- A bought cam follower is bolted through a 6 mm lift arm. This part goes between the arm's back and the nut.
- The follower's stud is 8 mm in diameter and 20 mm long from the arm's front face. Only its last 10 mm are threaded.
- Lock nut: M8, 13 mm across flats, 9.2 mm high. Its locking ring must be fully on the thread.
- Tightening to 8 N m clamps with about 5 kN.
- 800 a year; dry, indoors.

Past the 6 mm arm the stud stays plain for another 4 mm, so a nut run up to the arm would jam on the end of the thread and clamp nothing. The spacer has to cover those 4 mm, but the nut also needs its whole height on the stud. That leaves 4 to 4.8 mm. At 4.5 mm the nut starts 0.5 mm into the thread and the stud ends 0.3 mm beyond it.

An outside diameter of 15 mm covers the corners of the nut. The bore is 8.2 mm. With 0.3 mm chamfers the end face is about 110 mm², so 5 kN presses on the arm with 45 MPa. The nut's chamfered face touches only a ring from about 8.75 to 11.6 mm in diameter, some 46 mm², and presses there with about 110 MPa. Mild steel takes both without settling.

I turn it from free-cutting bar, because both faces come off the lathe square and to length, then tumble and zinc plate it.

CAD program (FreeCAD, mm):

```python
"""Roller spacer."""

import FreeCAD as App
import Part
from FreeCAD import Vector

ROLLER_STUD = 8
ROLLER_SPACER_L = 4.5


def turned(profile):
    """Revolves (radius, z) corners about z."""
    points = [Vector(r, 0, z) for r, z in profile]
    face = Part.Face(Part.makePolygon(points + points[:1]))
    return face.revolve(Vector(0, 0, 0), Vector(0, 0, 1), 360)


def bar(d, length, edge):
    return [(d / 2 - edge, 0), (d / 2, edge), (d / 2, length - edge), (d / 2 - edge, length)]


ROLLER_SPACER = bar(15, ROLLER_SPACER_L, 0.3)
bore = ROLLER_STUD + 0.2

result = turned([(bore / 2, 0), *ROLLER_SPACER, (bore / 2, ROLLER_SPACER_L)])
Part.show(result)
```
